Three of these fixed hinge halves, 3,600 a year, carry a cabinet door and also stop it at 110 degrees. From the pin's axis, the box's rim lies 12 mm behind with a notch 32.2 mm wide, a steel tube offers a flat face 11 mm inboard, from 16.5 to 28.5 mm behind, and an inner cover's edge stands 16.5 mm inboard; the 6 mm pin also earths the door and has 32.6 mm between head and clip, and a door lug 11.6 mm wide turns on its middle. With the door shut, the edge of its flange that makes the stop is 7 mm outboard of the pin and 7 mm behind it, and a push of 100 N on the open door presses that edge on each hinge with 1,770 N at an arm of 9.4 mm, which should leave no set, indoors and dry.

The leaf is both bearing and door stop, and the stop sets its strength. I make it from 3 mm S355MC, the cold-forming grade, laser cut, then curled and bent on the brake, welded to box and tube and powder coated with its bores masked.

A straight tail passes through the rim's notch and lies against the tube. From there an arm rises at about 43 degrees to the pin, the slope at which the flange's edge meets it with the door at 110 degrees.

Two knuckles, each 9.5 mm wide, are curled 280 degrees round a 6.2 mm bore. The 13 mm between them leaves the lug 0.7 mm on each side, and the full width of 32 mm leaves the pin 0.6 mm of end play.

Where the flange presses, 1,770 N x 9.4 mm over 32 x 3² / 6 = 48 mm³ is 347 MPa, against a yield of 355. A 2.5 mm leaf would see 500. Even 3 mm leaves nothing for a push at one corner, so a first sample needs a push test.

CAD program (CadQuery, mm):

```python
"""Hinge leaf. Rises through the rim and reaches over the door's flange with two curled knuckles. Origin: on the pin."""

import math
import cadquery as cq

BOX_W = 508
BOX_D = 120
SHEET, BEND_R = 1.5, 1.5  # box, door and inner cover
FOLD = SHEET + BEND_R  # outside radius of their bends
SEAM = 0.5
SIDE_RIM = 23
OPENING_Y = BOX_W / 2 - SIDE_RIM
RIM_SEAT_Y = OPENING_Y + FOLD + SEAM  # floor of the rim's notch, flush with the tube's face
DOOR_D = 19
DOOR_GAP = 1.5
DOOR_OPEN = 110
DOOR_HEEL = 15.5  # the flange on the hinge side is shorter, to swing past the rim
HINGE_IN = 8.5  # from the door's face and side to the pin
HINGE_Y, HINGE_Z = BOX_W / 2 - HINGE_IN, BOX_D + DOOR_GAP + DOOR_D - HINGE_IN
LEAF_W, LEAF_T, LEAF_R = 32, 3, 3
LEAF_GAP, LEAF_CURL = 13, 280  # between the knuckles; their wrap in degrees
LEAF_THROAT, LEAF_THROAT_R = 6.2, 2  # from the pin to the knuckles' root; the radius there
LEAF_TAIL = 19
LEAF_REACH = HINGE_Y - RIM_SEAT_Y + LEAF_T / 2
PIN_BORE = 6.2


def polar(radius, angle):
    return radius * math.cos(math.radians(angle)), radius * math.sin(math.radians(angle))


FLANGE_EDGE = (HINGE_IN - SHEET, HINGE_IN - DOOR_HEEL)  # with the door closed
LEAF_SLOPE = 180 - DOOR_OPEN + math.degrees(
    math.atan2(FLANGE_EDGE[1], FLANGE_EDGE[0]) + math.asin(PIN_BORE / 2 / math.hypot(*FLANGE_EDGE))
)


def leaf_line():
    """Tail, knee and start of the curl of a hinge leaf, about the pin."""
    x, y = polar((PIN_BORE + LEAF_T) / 2, 90 + LEAF_SLOPE)
    knee = y - (LEAF_REACH + x) * math.tan(math.radians(LEAF_SLOPE))
    return [(-LEAF_REACH, BOX_D - LEAF_TAIL - HINGE_Z), (-LEAF_REACH, knee), (x, y)]


outer, start = PIN_BORE / 2 + LEAF_T, 90 + LEAF_SLOPE
side = cq.Workplane("YZ", origin=(-LEAF_W / 2, 0, 0))

knuckles = (
    side.moveTo(*polar(outer, start))
    .threePointArc(polar(outer, start - LEAF_CURL / 2), polar(outer, start - LEAF_CURL))
    .lineTo(*polar(PIN_BORE / 2, start - LEAF_CURL))
    .threePointArc(polar(PIN_BORE / 2, start - LEAF_CURL / 2), polar(PIN_BORE / 2, start))
    .close()
    .extrude(LEAF_W)
    .cut(cq.Workplane("XY").box(LEAF_GAP, LEAF_W, LEAF_W))  # room for the lug
)

# the bent strip, from the tail to the start of the curl
(tail_y, tail_z), (knee_y, knee_z), _ = leaf_line()
half = LEAF_T / 2
mitre = half * math.tan(math.radians(90 - LEAF_SLOPE) / 2)
outside = (knee_y - half, knee_z + mitre)
inside = (knee_y + half, knee_z - mitre)
strip = (
    side.polyline(
        [
            (tail_y + half, tail_z),
            inside,
            polar(PIN_BORE / 2, start),
            polar(outer, start),
            outside,
            (tail_y - half, tail_z),
        ]
    )
    .close()
    .extrude(LEAF_W)
    .edges("|X")
    .edges(cq.selectors.NearestToPointSelector((0, *inside)))
    .fillet(LEAF_R)
    .edges("|X")
    .edges(cq.selectors.NearestToPointSelector((0, *outside)))
    .fillet(LEAF_R + LEAF_T)
)

throat = (
    cq.Workplane("XY")
    .rect(LEAF_GAP, 2 * LEAF_THROAT)
    .extrude(2 * outer)
    .edges("|Z")
    .fillet(LEAF_THROAT_R)
    .rotate((0, 0, 0), (1, 0, 0), LEAF_SLOPE)
)

result = knuckles.union(strip).cut(throat)
```
